- Joins the waist reducer of a robot arm to the turntable above it, and carries the running face of the waist seal.
- Datum: the reducer's output face, z = 0, upward.
- Reducer: output ring Ø113; pilot Ø85, 4.5 high; sixteen M5 threads on Ø100, the first at 11.25°; Ø4 dowel at radius 50, 0°.
- Cable tube: nose Ø37.8 passes up the centre; its flange, Ø48 × 2.3, lies on the pilot and must be held but not clamped.
- Turntable: underside at z = −2, milled pilot bore Ø168, 4 deep; eleven M8 threads on Ø224 at 30° steps, with none at 0°, screwed from below; slot for a Ø6 dowel at radius 112, 165°.
- Seal: for a Ø240 shaft, lip near z = −5; this piece enters it from above.
- Loads: 285 N·m of torque, 480 N·m of tilt.
- 200 a year.

The turntable's underside lies 2 mm below the reducer's face, so the plate can't be a flat disc. I let it hang round the output ring: a hub 12 mm thick stands on the reducer, and a rim 10 mm thick lies from z = −12 to −2.

It is turned from 6061-T6 bar, since every fit is round. Sixteen M5 screws at 6 kN each, with friction of 0.1, hold 16 × 6 × 0.1 × 50 = 480 N·m against 285.

The rim is Ø240 and hard anodised for the seal's lip. A cone at its lower edge opens the lip as the plate goes in. The spigot is Ø167.82, with 0.18 mm of play because the turntable's bore is milled. The Ø6 dowel sits in a reamed hole. The reducer's dowel goes into a radial slot, so the pilot alone centres there. The recess is 7 mm deep, which leaves the tube's flange 0.2 mm free.

The part in build123d (millimetres):

```python
"""Waist plate."""

import math
from dataclasses import dataclass
from build123d import *

PITCH = {3: 0.5, 4: 0.7, 5: 0.8, 6: 1, 8: 1.25, 10: 1.5}  # ISO 261 coarse threads
CLEARANCE = {3: 3.4, 4: 4.5, 5: 5.5, 6: 6.6, 8: 9, 10: 11}  # ISO 273 medium holes


def polar(r, angle):
    return r * math.cos(math.radians(angle)), r * math.sin(math.radians(angle))


def ring(d, count, start=0):
    return [polar(d / 2, start + 360 * k / count) for k in range(count)]


def up(z, x=0):
    return Plane((x, 0, z), (1, 0, 0), (0, 0, 1))


def down(z):
    return Plane((0, 0, z), (1, 0, 0), (0, 0, -1))


@dataclass(frozen=True)
class Holes:
    """A pattern of equal holes that go in at a plane. kind: drill, ream, tap, seat (a bore that fits), pocket (flat floor), notch (open to one side) or slot (for a dowel)."""
    plane: Plane
    points: list
    d: float
    depth: float
    kind: str = "drill"
    through: bool = False
    under: float = 3  # pitches of drilled hole under a blind thread; less takes a flat-bottom drill

    def places(self, lift=0):
        return [self.plane.location * Pos(u, v, lift) for u, v in self.points]


@dataclass(frozen=True)
class HollowMotor:
    """A round AC servo motor with a square flange and a hollow shaft. z = 0 is its flange, and the shaft points to +z."""
    watts: int
    frame: float
    body: float
    pilot: float
    circle: float
    bolt: int
    shaft: float  # length
    lengths: tuple  # stator, brake, encoder
    grams: tuple  # stator, rotor, brake, encoder

    @property
    def holes(self):
        return ring(self.circle, 4, 45)


@dataclass(frozen=True)
class HollowReducer:
    """A sealed hat-type strain-wave unit with a hollow input shaft. z = 0 is the back of its fixed flange, and its output ring points to +z."""
    size: int
    flange: tuple  # diameter, thickness
    output: float
    length: float  # to the output face
    pilot: tuple  # diameter on both ends, height over the output face
    cup: float
    shaft: float
    bore: float
    bolt: int
    circle: float
    out_circle: float
    adapter_circle: float
    grams: tuple  # flexspline, rollers, circular spline, wave generator

    @property
    def holes(self):
        return ring(self.circle, 12)

    @property
    def out_holes(self):
        return ring(self.out_circle, 16, 180 / 16)

    @property
    def dowel_at(self):
        return [polar(self.circle / 2, 7.5)]

    @property
    def out_dowel_at(self):
        return [(self.out_circle / 2, 0)]


@dataclass(frozen=True)
class HollowDrive:
    """A hollow reducer with its motor, the adapter between them, and the tube that leads the harness through all three."""
    reducer: HollowReducer
    motor: HollowMotor
    adapter: tuple  # diameters of its nose and of its flange
    tube: tuple  # bore, outside, nose, flange
    hub: float  # of the driven link, from the output face to the screw heads
    screw: int  # length of the adapter's screws

    @property
    def adapter_t(self):
        return SHAFT_OUT + SHAFT_GAP + self.motor.shaft

    @property
    def back(self):
        return -self.adapter_t - sum(self.motor.lengths)

    @property
    def seat_deep(self):
        """The hub's recess, which centres on the output's pilot and shuts the tube's flange in."""
        return self.reducer.pilot[1] + HOLLOW_TUBE_FLANGE_T


FIT, LEAD = 0.03, 0.5  # taken off each spigot; lead-in chamfer
PILOT_PLAY = 0.15  # also taken off a spigot whose seat is too large to bore and is milled, so that spigot and dowel both go in
DOWEL_D, DOWEL_DEEP = 4, 5
DOWEL_TRAVEL = {3: 1, 4: 2, 6: 2}  # A dowel that only clocks a piece lies in a radial slot, H7 wide and, by its size, so much longer, and leaves the centring to the pilot or the first dowel
SHAFT_OUT = 12
SHAFT_GAP = 1
HOLLOW_TUBE_FLANGE_T = 2.5
H32 = HollowReducer(32, (142, 28), 113, 49, (85, 4.5), 80, 45, 36, 5, 132, 100, 100, (1450, 100, 1350, 600))
WAIST_AXIS = HollowDrive(H32, HollowMotor(400, 90, 88, 80, 100, 6, 15, (42, 26, 20), (1050, 420, 480, 130)), (114, 114), (29, 33, 38, 48), 12, 30)
WAIST_SEAT = 166
WAIST_SEAL = (240, 270, 15)  # DIN 3760: bore, outside, width
TABLE_LOW = 213
TABLE_SCREWS = ring(224, 12)[1:]
TABLE_SPIGOT, TABLE_DOWEL = 168, polar(112, 165)
PLATE_SPIGOT = TABLE_SPIGOT - FIT - PILOT_PLAY  # the turntable's pilot bore is milled
PLATE_T, PLATE_HUB, SEAL_LEAD = 10, (78, 60), (1.5, 5)  # the hub's radii at its foot and top; the cone that opens the seal's lip
WAIST_FACE = WAIST_SEAT + H32.length
PLATE_TOP = TABLE_LOW - WAIST_FACE
PLATE_LOW = PLATE_TOP - PLATE_T
WAIST_PLATE = [(WAIST_AXIS.tube[2] / 2, WAIST_AXIS.seat_deep, LEAD), (H32.pilot[0] / 2, WAIST_AXIS.seat_deep), (H32.pilot[0] / 2, 0, LEAD), (H32.output / 2 + 1, 0), (H32.output / 2 + 1, PLATE_LOW, 1),
               (WAIST_SEAL[0] / 2 - SEAL_LEAD[0], PLATE_LOW), (WAIST_SEAL[0] / 2, PLATE_LOW + SEAL_LEAD[1]), (WAIST_SEAL[0] / 2, PLATE_TOP, LEAD), (PLATE_SPIGOT / 2, PLATE_TOP),
               (PLATE_SPIGOT / 2, PLATE_TOP + 3, LEAD), (PLATE_HUB[0], PLATE_TOP + 3), (PLATE_HUB[1], WAIST_AXIS.hub), (WAIST_AXIS.tube[2] / 2, WAIST_AXIS.hub)]
PLATE_HOLES = (Holes(up(WAIST_AXIS.hub), H32.out_holes, CLEARANCE[H32.bolt], WAIST_AXIS.hub, through=True),
               Holes(up(PLATE_TOP), TABLE_SCREWS, CLEARANCE[8], PLATE_T, through=True),
               Holes(up(PLATE_TOP), [TABLE_DOWEL], 6, 6, "ream"))
PLATE_PIN = Holes(down(0), H32.out_dowel_at, DOWEL_D, DOWEL_DEEP + 1, "slot")


def broken(points):
    """An outline in which each corner with a third number is chamfered by that much."""
    out = []
    for k, (u, v, *size) in enumerate(points):
        if not size:
            out.append((u, v))
            continue
        for other in (points[k - 1], points[(k + 1) % len(points)]):
            along = (Vector(other[0], other[1]) - Vector(u, v)).normalized() * size[0]
            out.append((u + along.X, v + along.Y))
    return out


def outline(points, plane=Plane.XY):
    """A closed sketch in which each corner with a third number is rounded to that radius."""
    with BuildSketch(plane) as sketch:
        Polygon(*[p[:2] for p in points], align=None)
        for u, v, *radius in points:
            if radius:
                fillet(sketch.vertices().sort_by_distance((u, v, 0))[0], radius[0])
    return sketch.sketch


def spun(points, plane=Plane.XY):
    """The solid that an outline of radius and height sweeps round the plane's normal."""
    with BuildPart() as solid:
        revolve(outline(points, Plane(plane.origin, plane.x_dir, -plane.y_dir)), Axis(plane.origin, plane.z_dir))
    return solid.part


def dowel_slot(holes):
    """The mouth of a dowel's slot, which points at the plane's origin."""
    (u, v), = holes.points
    with BuildSketch(holes.plane) as slot:
        with Locations((u, v)):
            SlotCenterToCenter(DOWEL_TRAVEL[holes.d], holes.d, rotation=math.degrees(math.atan2(v, u)))
    return slot.sketch


def machine(*patterns):
    """Cuts patterns of holes. Seats get a lead-in, and a blind thread is drilled deeper."""
    for holes in patterns:
        if holes.kind == "slot":
            extrude(dowel_slot(holes), -holes.depth, mode=Mode.SUBTRACT)
            continue
        r, floor = holes.d / 2, -holes.depth
        wall = [(r + LEAD, 0), (r, -LEAD), (r, floor)] if holes.kind == "seat" else [(r, 0), (r, floor)]
        if holes.kind == "tap" and not holes.through:
            core = r - PITCH[holes.d] / 2
            wall += [(core, floor), (core, floor - holes.under * PITCH[holes.d])]
        cutter = spun([(0, 0), *wall, (0, wall[-1][1])])
        with Locations(*holes.places()):
            add(cutter, mode=Mode.SUBTRACT)


def turned(profile, *patterns):
    """A turned piece with its patterns of holes."""
    with BuildPart() as piece:
        add(spun(broken(profile)))
        machine(*patterns)
    return piece.part


result = turned(WAIST_PLATE, *PLATE_HOLES, PLATE_PIN)
```
